In a motor's holding brake, a lined disc turns with the shaft but must float along it. This part links the two. It goes in last, pushed blind through the finished brake. Datum: the shaft's shoulder, which it rests on, counted toward the shaft's end.

- Shaft: 9.96 mm, with a 3 mm wide key, 6 long, whose top is 6.2 from the axis. A retaining ring's groove starts at 6.5.
- Disc: sixteen internal teeth with straight 20 degree flanks, 18.5 mm across the tips and 21.5 across the roots. The gaps between them are 2.05 wide at a radius of 9.85. It lies between 2.6 and 5.7 and moves up to 0.3 toward the shoulder.
- The brake plate that it passes through has a 22.5 bore. The armature, which stands round it up to 2.6, has a 22.2 bore.
- Torque: up to 3 Nm, either way, with little play.
- Dry lining dust; 10,000 a year.

Teeth with a constant section are what a powder press makes best, so the hub is sintered steel with its sixteen teeth straight from the die. Only the bore and the lead-in are turned, and the keyway is broached.

The teeth are 18.2 mm across the roots and 21.2 mm across the tips, which leaves 0.15 mm over each and clears the bores of plate and armature. 3 Nm at a pitch radius of 9.85 mm is 305 N, spread over sixteen flanks. At that radius the teeth are 1.93 mm thick, which leaves 0.12 mm of play in the disc's gaps, or 0.7 degrees.

It is 6.5 mm long and fills the space between shoulder and ring. The front 0.8 mm of the teeth is turned to a cone, because this end has to find the disc's teeth blind. The full teeth start well before 2.3 mm, the nearest that the disc comes to the shoulder.

The 10 mm bore slides on by hand. The keyway is only 0.01 mm wider than the key, so it adds little play, and it lies under a tooth. It is wider than the tooth, so its corners come under the gaps on either side, where 2.6 mm of wall is left.

The part in build123d (millimetres):

```python
"""Brake hub."""

import math
from build123d import *

HUB_SEAT_D = 10
SPLINE = (16, 18.2, 21.2, 20)  # of the hub: teeth, root, tip, flank angle
HUB_L = 6.5
HUB_LEAD = 0.9               # length of the lead-in's cone, which leaves the tips at 0.8
HUB_KEYWAY = (3.01, 6.4)     # broached: width, top
CUT = Mode.SUBTRACT
LOW = (Align.CENTER, Align.CENTER, Align.MIN)


def lean(height, angle):
    return height * math.tan(math.radians(angle))


def half_section(*points):
    """Points (radius, z), to be revolved about z."""
    with BuildSketch(Plane.XZ) as section:
        Polygon(*points, align=None)
    return section.sketch


def finished(builder):
    """The one solid of a part."""
    (solid,) = builder.part.solids()
    return solid


def spline_outline(play=0, room=0):
    """Straight-flanked teeth, one of them on the x axis; play widens them, and room lifts tips and roots."""
    teeth, root, tip, flank = SPLINE
    pitch_r = (root + tip) / 4
    half = (math.pi * pitch_r / teeth + play) / 2
    side = [(along, half - lean(along - pitch_r, flank)) for along in (root / 2 + room, tip / 2 + room)]
    tooth = [(u, -v) for u, v in side] + side[::-1]
    return [tuple(Vector(point).rotate(Axis.Z, 360 * k / teeth))[:2] for k in range(teeth) for point in tooth]


def brake_hub_section(bore):
    with BuildSketch() as section:
        Polygon(*spline_outline(), align=None)
        Circle(bore / 2, mode=CUT)
    return section.sketch


HUB_LEAD_IN = [(SPLINE[1] / 2 - 0.2, 0), (SPLINE[2] / 2 + 0.2, HUB_LEAD)]

with BuildPart() as hub:
    extrude(brake_hub_section(HUB_SEAT_D), amount=HUB_L)
    revolve(half_section(*HUB_LEAD_IN, (HUB_LEAD_IN[1][0], 0)), Axis.Z, mode=CUT)
    Cone(HUB_SEAT_D / 2 + 0.3, HUB_SEAT_D / 2, 0.3, align=LOW, mode=CUT)
    Box(HUB_KEYWAY[1], HUB_KEYWAY[0], HUB_L, align=(Align.MIN, Align.CENTER, Align.MIN), mode=CUT)

result = finished(hub)
```
